This axle carries one drive wheel of a robot vacuum, overhung beside its gearcase, and must survive a person stepping on the robot: 500 N on the tyre, whose middle is 6 mm from the axle's wheel end. Measured from that end, the wheel's plastic hub covers 0 to 9.7 mm, with a 3.87 mm bore and a flat 1.45 mm from the axis; sintered bushes of 4 mm bore sit at 13.4 to 17.4 mm and 25.6 to 29.6 mm, and between them a plastic gear with a 3.95 mm bore covers 17.6 to 25.4 mm. The drive turns it at 80 rpm with up to 0.6 N m, it is put in through the inner bush wheel end first, and 200,000 are needed a year.

Bending at the inner bush decides the steel. The load acts 9.4 mm from the bush's middle, so a 3.97 mm shaft sees 500 × 9.4 / 6.1 = 770 MPa. Bolt steel 23MnB4 is soft enough to head from wire, and hardened to 38 HRC it reaches about 1,200 MPa.

At this volume, heading and knurling beat turning. The journals are ground after hardening to 3.97 mm, for 0.03 mm of running clearance.

The two knurls differ because of the way in. The wheel end is only 3.95 mm over its knurl, so it passes through the bush; the gear's seat is 4.03 mm and stays outside. A flat milled 1.5 mm from the axis over the last 10 mm takes the peak torque into the soft plastic hub, where a knurl alone could strip. The 29.6 mm length ends flush with the outer bush, and both ends have 0.3 mm chamfers.

The part in CadQuery (millimetres):

```python
"""Axle, along z. Its wheel end, from which the brief measures, lies at z = -15."""

import cadquery as cq

GEAR_Z0 = 2.6
END_PLAY = 0.2
OUTER_BUSH_Z = 10.6  # where the outer bush begins
AXLE_HUB_END, AXLE_Z1 = OUTER_BUSH_Z - END_PLAY, OUTER_BUSH_Z + 4
AXLE_D, KNURL_D, AXLE_END_D, AXLE_Z0, AXLE_FLAT, FLAT_L, END_CHAMFER = 3.97, 4.03, 3.95, -15, 1.5, 10, 0.3


def rod(d, z0, z1):
    return cq.Workplane("XY", origin=(0, 0, z0)).circle(d / 2).extrude(z1 - z0)


flat = cq.Workplane("XY", origin=(0, 0, AXLE_Z0)).moveTo((AXLE_FLAT + 3) / 2, 0).rect(3 - AXLE_FLAT, 6).extrude(FLAT_L)

axle = (
    rod(AXLE_END_D, AXLE_Z0, AXLE_Z0 + FLAT_L)  # knurled in the wheel; it passes the bush
    .union(rod(AXLE_D, AXLE_Z0 + FLAT_L, AXLE_Z1))
    .faces("<Z or >Z")
    .edges()
    .chamfer(END_CHAMFER)
    .union(rod(KNURL_D, GEAR_Z0, AXLE_HUB_END))  # knurled under the gear
    .cut(flat)
)

result = axle
```
